Needed: the part that closes the rear of a servo motor, holds the rear bearing and carries the encoder. z runs rearward from the housing joint.

1. Housing bore 56 mm ahead of z = 0; encoder cover bore 54 mm behind its joint at z = 4.5. Both are sealed with 1 mm O-ring cord and share a four-lobed outline, 60 mm over lobes 39.6 mm wide.
2. Bearing 26 mm outside, z = -3.5 to 4.5. It must slide axially without its ring creeping round. A wave washer behind it works at 1.0 mm height and 38 N.
3. Winding resin reaches z = 2.5, between diameters 31.6 and 50.6 mm. Ahead of z = -1.7 its outside widens, and from z = -3.2 forward it fills the housing bore.
4. Encoder base rests at z = 7.5, centred by a 15.9 mm lip; M2 screws 22.9 mm from the axis at 30°, 150° and 265°.
5. M3 x 60 tie screws at (26.3, 16.1), heads seated at z = 1.4 and below the cover; M3 cover screws at (26.3, -16.1); both repeat each quarter turn. A 2 mm pin at (27.7, -12.2) locates both neighbours.
6. Radial load 115 N; about 100 °C; 30,000 a year.

The bearing must reach forward inside the ring of resin, so its seat is a boss standing ahead of a thin web. Die-cast A380 gives boss, web, rim and screw posts in one shot; the seats and both spigots are then turned.

The boss is 29.6 mm across at its front end and widens to 30.6 mm beside the resin's rear end, which clears the 31.6 mm resin bore by 0.5 mm all round. Its seat is 26.02 mm, loose enough for the bearing to follow the washer. An O-ring groove in the seat stops creep; about 1.3 mm of wall is left behind it. The seat's floor at z = 5.5 sets the washer's 1.0 mm.

The web is 2.5 mm thick and starts at z = 3, just behind the resin. The 16 mm bore behind the seat is turned too, so the encoder base is centred on the bearing's axis.

Tie-screw heads sink 3.1 mm into the 4.5 mm rim. The pin's hole goes right through, so one pin locates housing and cover.

The part in build123d (millimetres):

```python
"""Rear shield. The part's z = 0 is the housing joint.

HOUSING_END, COVER_AT, BASE_AT, WAVE_AT, CREEP_RING_AT and REAR_..._AT are depths from the motor's mounting face, 61.5 ahead of that joint.
"""

import math
from functools import cache
from build123d import *

SIDE = 60
LOBE_W, LOBE_R, RELIEF_AT = 39.6, 2, 30.2
HOUSING_END = 61.5
REAR_FLANGE = 4.5
COVER_AT = HOUSING_END + REAR_FLANGE
CORNER_SCREW, CORNER_HOLE, CORNER_X, CORNER_Y = 3, 3.4, 26.3, 16.1
TIE_SINK_D = 5.8
TIE_SINK = 3.1
DOWEL = (27.7, -12.2)
DOWEL_D = 2
STOCK = 0.5
DRAFT_OUT = 1.5
CAST_R = 0.8
LEAD_IN = 0.3
SPIGOT_PLAY = 0.05
STATOR_BORE = 56
COVER_BORE = 54
SPIGOT_L = 3
SPIGOT_WALL = 2
GROOVE_W = 1.4
GROOVE_DEPTH = 0.8
REAR_BEARING, REAR_BEARING_AT = (10, 26, 8), 58  # bore, outside, width
CREEP_RING_AT = 62  # an O-ring in the seat keeps the outer ring from creeping round
REAR_SEAT_PLAY = 0.02
WAVE_H = 1
WAVE_AT = REAR_BEARING_AT + REAR_BEARING[2]
REAR_BOSS_D, REAR_BOSS_AT, REAR_WEB, REAR_WEB_AT, REAR_HOLE_D = 29.6, 57.5, 2.5, 64.5, 16
BASE_AT = COVER_AT + SPIGOT_L
BASE_POST_D = 5
BASE_SCREW_R = 22.9
SMALL_SCREW = 2
HALF = SIDE / 2
UPRIGHT = (Align.CENTER, Align.CENTER, Align.MIN)


def polar(radius, angle):
    return radius * math.cos(math.radians(angle)), radius * math.sin(math.radians(angle))


def turn(point, angle):
    c, s = polar(1, angle)
    return point[0] * c - point[1] * s, point[0] * s + point[1] * c


TIES = [turn((CORNER_X, CORNER_Y), 90 * k) for k in range(4)]
COVER_SCREWS = [turn((CORNER_X, -CORNER_Y), 90 * k) for k in range(4)]
BASE_SCREWS = [polar(BASE_SCREW_R, a) for a in (30, 150, 265)]  # uneven, so that the base fits one way only


def profile(*points):
    """Half of a round piece's section, from (radius, z) or (radius, z, fillet)."""
    with BuildSketch(Plane.XZ) as half:
        Polygon(*[p[:2] for p in points], align=None)
        for r, z, radius in (p for p in points if len(p) == 3):
            fillet(half.vertices().sort_by_distance((r, z, 0))[0], radius)
    return half.sketch


def lobed(z=0):
    """The body's outline."""
    edge = LOBE_W / 2
    waist = RELIEF_AT * math.sqrt(2) - edge
    quarter = [(HALF, -edge), (HALF, edge), (waist, edge), (edge, waist)]
    with BuildSketch(Plane.XY.offset(z)) as outline:
        Polygon(*[turn(p, 90 * k) for k in range(4) for p in quarter], align=None)
        fillet(outline.vertices(), LOBE_R)
    return outline.sketch


def spigot(bore, root, way):
    """Section of a spigot for that bore, from its tip to the flange, with the O-ring's groove at its root."""
    r, floor, tip = (bore - SPIGOT_PLAY) / 2, bore / 2 - GROOVE_DEPTH, root + way * SPIGOT_L
    return [(r - LEAD_IN, tip), (r, tip - way * LEAD_IN), (r, root + way * GROOVE_W), (floor, root + way * GROOVE_W), (floor, root)]


REAR_TOP, REAR_SEAT_FLOOR = BASE_AT - HOUSING_END, WAVE_AT + WAVE_H - HOUSING_END
REAR_BOSS_END, REAR_SEAT_R = REAR_BOSS_AT - HOUSING_END, (REAR_BEARING[1] + REAR_SEAT_PLAY) / 2
REAR_SEAT = [(REAR_SEAT_R + 0.5, REAR_BOSS_END), (REAR_SEAT_R, REAR_BOSS_END + 0.5), (REAR_SEAT_R, REAR_SEAT_FLOOR), (REAR_HOLE_D / 2, REAR_SEAT_FLOOR)]


@cache
def rear_casting():
    front, back, boss_end, web = -SPIGOT_L - STOCK, REAR_TOP + STOCK, REAR_BOSS_END - STOCK, REAR_WEB_AT - HOUSING_END
    boss_r, front_in, back_in = REAR_BOSS_D / 2, STATOR_BORE / 2 - SPIGOT_WALL, COVER_BORE / 2 - SPIGOT_WALL
    front_out, back_out = STATOR_BORE / 2 + STOCK, COVER_BORE / 2 + STOCK
    with BuildPart() as casting:
        extrude(lobed(-STOCK), REAR_FLANGE + 2 * STOCK)
        draft(casting.faces().group_by(Axis.Z)[1], Plane.XY, DRAFT_OUT)
        Hole(COVER_BORE / 2)
        revolve(profile((REAR_HOLE_D / 2 - STOCK, back), (REAR_HOLE_D / 2 - STOCK - 0.2, REAR_SEAT_FLOOR - STOCK), (REAR_SEAT_R - STOCK - 0.4, REAR_SEAT_FLOOR - STOCK, CAST_R), (REAR_SEAT_R - STOCK + 0.2, boss_end),
                        (boss_r, boss_end), (boss_r + 0.5, web, CAST_R), (front_in - 0.2, web, CAST_R), (front_in + 0.2, front + 1.4), (front_in + 1.5, front), (front_out, front), (front_out + 0.2, 0),
                        (back_out + 0.3, REAR_FLANGE), (back_out, back), (back_in + 0.3, back), (back_in, web + REAR_WEB, CAST_R), (boss_r + 0.4, web + REAR_WEB, CAST_R), (boss_r, back)), Axis.Z)
        with Locations(*[(x, y, web + 1) for x, y in BASE_SCREWS]):
            Cone(BASE_POST_D / 2 + 0.6, BASE_POST_D / 2 + 0.1, back - web - 1, align=UPRIGHT)
    return casting.part


with BuildPart() as shield:
    add(rear_casting())
    revolve(profile((0, -8), (0, 12), (SIDE, 12), (SIDE, REAR_FLANGE), *spigot(COVER_BORE, REAR_FLANGE, 1)[::-1], (REAR_HOLE_D / 2 + LEAD_IN, REAR_TOP), (REAR_HOLE_D / 2, REAR_TOP - LEAD_IN),
                    *REAR_SEAT[::-1], (20, REAR_BOSS_END), (20, -SPIGOT_L), *spigot(STATOR_BORE, 0, -1), (SIDE, 0), (SIDE, -8)), Axis.Z, mode=Mode.SUBTRACT)
    with Locations((0, 0, CREEP_RING_AT - HOUSING_END)):
        Cylinder(REAR_BEARING[1] / 2 + GROOVE_DEPTH, GROOVE_W, mode=Mode.SUBTRACT)
    with Locations(*[(x, y, REAR_FLANGE) for x, y in TIES]):
        CounterBoreHole(CORNER_HOLE / 2, TIE_SINK_D / 2, TIE_SINK)
    with Locations(*COVER_SCREWS):
        Hole(CORNER_SCREW / 2)
    with Locations(*BASE_SCREWS):
        Hole(SMALL_SCREW / 2)
    with Locations(DOWEL):
        Hole(DOWEL_D / 2)

result = shield.part
```
